This part joins a folding rotor arm to a drone's frame. Take the fold axis as datum, x outward, z up. It sits between two plates at z = −9 and +25, which end at x = −14 and have M3 clearance holes at x = −54 and −35, y = ±14.5. A 6 mm pin carries the arm's fork, 28 mm wide with its washers. The arm's flat shoulder, 36 mm wide, lies 8 mm from the axis; it must stop with the arm 5° above level and again 90° lower. Thrust of 52 N acts 367 mm out. A 5 mm cross bar with an 8 mm knob on each end locks the arm at x = −16.5, z = 10.5 and draws back 5 mm against a 5 mm coil spring. A sheet cover lies over the fork at z = 21, on two M2.5 screws at x = −4, y = ±16.5. Three leads pass through to the arm, the shell opening is 39 mm wide, and we need 240 a year for outdoor use.

Thrust gives 52 × 0.367 = 19.1 N·m, and it should end in solid metal, not in the lock. So the nose has two stop faces, each 8 mm from the pin and square to each other. The upper face meets the shoulder on two 4 mm wide strips; with the force about 14 mm above the pin, that is 1.4 kN and a peak near 18 MPa.

I mill it from 7075-T6 and ream both pin holes in the set-up that cuts the stops, so the arm's angle doesn't depend on re-clamping. Then it is anodised, because bare 7075 pits outdoors. The block is 38 mm wide, which leaves 5 mm cheeks beside the fork and 9 mm walls for the M3 threads. At the screws the moment is 21.4 N·m, or 630 N over the 34 mm between plates, shared by four screws a side.

The lock's slots end its travel. A 12 mm deep bore in a cross web guides the slender spring, and a 20 mm channel below that web passes the leads.

The model, in CadQuery:

```python
"""Hinge block. The nose's two faces are the arm's stops, open and folded."""

import math
import cadquery as cq

PLATE_T = 2
BOTTOM_Z = 415
FRAME_GAP = 34
BOTTOM_TOP = BOTTOM_Z + PLATE_T
TOP_Z = BOTTOM_TOP + FRAME_GAP
PITCH = {1.6: 0.35, 2: 0.4, 2.5: 0.45, 3: 0.5, 4: 0.7}  # ISO metric coarse
PIVOT_Z = 426
DIHEDRAL = 5
BLOCK_W, FORK_W, BLOCK_BACK, BLOCK_STEP, NOSE_TOP = 38, 28, -59, -14, 21
BLOCK_LOW, BLOCK_HIGH = BOTTOM_TOP - PIVOT_Z, TOP_Z - PIVOT_Z
WEB, CHANNEL_W, CHANNEL_TOP = (-40, -25), 20, 6  # the web guides the lock spring nearly to the drawn-back bar
BLOCK_SCREWS = [(x, y) for x in (-54, -35) for y in (-14.5, 14.5)]
COVER_SCREWS = [(-4, -16.5), (-4, 16.5)]
BLOCK_THREAD = (3, 8)
COVER_THREAD = (2.5, 4.2)
PIN_D = 6
LOCK_X = -16.5
LOCK_Z = 10.5
LOCK_D = 5
LOCK_TRAVEL = 5
LOCK_SLOT_X, LOCK_SLOT_L = LOCK_X - LOCK_TRAVEL / 2, LOCK_TRAVEL + LOCK_D
RECESS_DEPTH = 1.5
KNOB_D = 8
SPRING_D = 5
SPRING_SEAT = -37
SPRING_BORE = SPRING_D + 0.5
SHOULDER = 8
LEAD_IN = 0.4


def polar(r, degrees):
    return r * math.cos(math.radians(degrees)), r * math.sin(math.radians(degrees))


def turned(point, degrees):
    c, s = polar(1, degrees)
    return point[0] * c - point[1] * s, point[0] * s + point[1] * c


def bore(plane, points, d, depth):
    """Flat-bottomed holes down from the plane."""
    return cq.Workplane(plane).pushPoints(points).circle(d / 2).extrude(-depth)


def tapped(plane, points, d, depth):
    """Blind tapped holes, with their tapping drill three pitches deeper."""
    return bore(plane, points, d, depth).union(bore(plane, points, d - PITCH[d], depth + 3 * PITCH[d]))


tilt, half = math.tan(math.radians(DIHEDRAL)), BLOCK_W / 2
reach = SHOULDER / math.cos(math.radians(DIHEDRAL))
corner = turned((SHOULDER, -SHOULDER), DIHEDRAL)

part = (
    cq.Workplane("XZ", origin=(0, half, 0))
    .polyline([
        (BLOCK_BACK, BLOCK_LOW),
        ((BLOCK_LOW + reach) / tilt, BLOCK_LOW),
        corner,
        (reach - NOSE_TOP * tilt, NOSE_TOP),
        (BLOCK_STEP, NOSE_TOP),
        (BLOCK_STEP, BLOCK_HIGH),
        (BLOCK_BACK, BLOCK_HIGH),
    ])
    .close()
    .extrude(BLOCK_W)
    .edges("|Y")
    .edges(cq.selectors.NearestToPointSelector((corner[0], 0, corner[1])))
    .fillet(SHOULDER + 1)
)
window = (
    cq.Workplane("XZ", origin=(0, half, 0))
    .moveTo(-44.5, 8)
    .rect(9, 26)
    .extrude(BLOCK_W)
    .edges("|Y")
    .fillet(3.5)
)
pin_and_lock = (
    cq.Workplane("XZ", origin=(0, half, 0))
    .circle(PIN_D / 2)
    .moveTo(LOCK_SLOT_X, LOCK_Z)
    .slot2D(LOCK_SLOT_L, LOCK_D + 0.1)
    .extrude(BLOCK_W)
)
part = part.cut(window).cut(pin_and_lock)

for x, length, width in ((WEB[1] + 30, 60, FORK_W), (WEB[0] - 20, 40, CHANNEL_W)):
    part = part.cut(
        cq.Workplane("XY", origin=(x, 0, BLOCK_LOW))
        .rect(length, width)
        .extrude(FRAME_GAP)
        .edges("|Z")
        .fillet(5.5)
    )
part = part.cut(
    cq.Workplane("XY", origin=(BLOCK_BACK, 0, BLOCK_LOW))
    .box(-BLOCK_BACK, CHANNEL_W, CHANNEL_TOP - BLOCK_LOW, centered=(False, True, False))
)

for y in (-half, half):
    slots = (
        cq.Workplane("XZ", origin=(0, y + RECESS_DEPTH, 0))
        .moveTo(LOCK_X + 3.5, LOCK_Z)
        .slot2D(27, KNOB_D + 1)
        .moveTo(-23, 20)
        .slot2D(12, 5)
        .extrude(2 * RECESS_DEPTH)
    )
    pocket = (
        cq.Workplane("XZ", origin=(0, y + RECESS_DEPTH, 0))
        .moveTo(-18, -1.5)
        .rect(18, 9)
        .extrude(2 * RECESS_DEPTH)
        .edges("|Y")
        .fillet(2.5)
    )
    part = part.cut(slots).cut(pocket)

top = cq.Plane((0, 0, BLOCK_HIGH), (1, 0, 0), (0, 0, 1))
bottom = cq.Plane((0, 0, BLOCK_LOW), (1, 0, 0), (0, 0, -1))
nose = cq.Plane((0, 0, NOSE_TOP), (1, 0, 0), (0, 0, 1))
web = cq.Plane((WEB[1], 0, LOCK_Z), (0, 1, 0), (1, 0, 0))
part = (
    part.cut(tapped(top, BLOCK_SCREWS, *BLOCK_THREAD))
    .cut(tapped(bottom, BLOCK_SCREWS, *BLOCK_THREAD))
    .cut(tapped(nose, COVER_SCREWS, *COVER_THREAD))
    .cut(bore(web, [(0, 0)], SPRING_BORE, WEB[1] - SPRING_SEAT))
)

# lead-in at both mouths of the pin's bore
result = (
    part.faces("<Y or >Y")
    .edges(cq.selectors.BoxSelector((-1, -half - 1, -1), (1, half + 1, 1)))
    .chamfer(LEAD_IN)
)
```
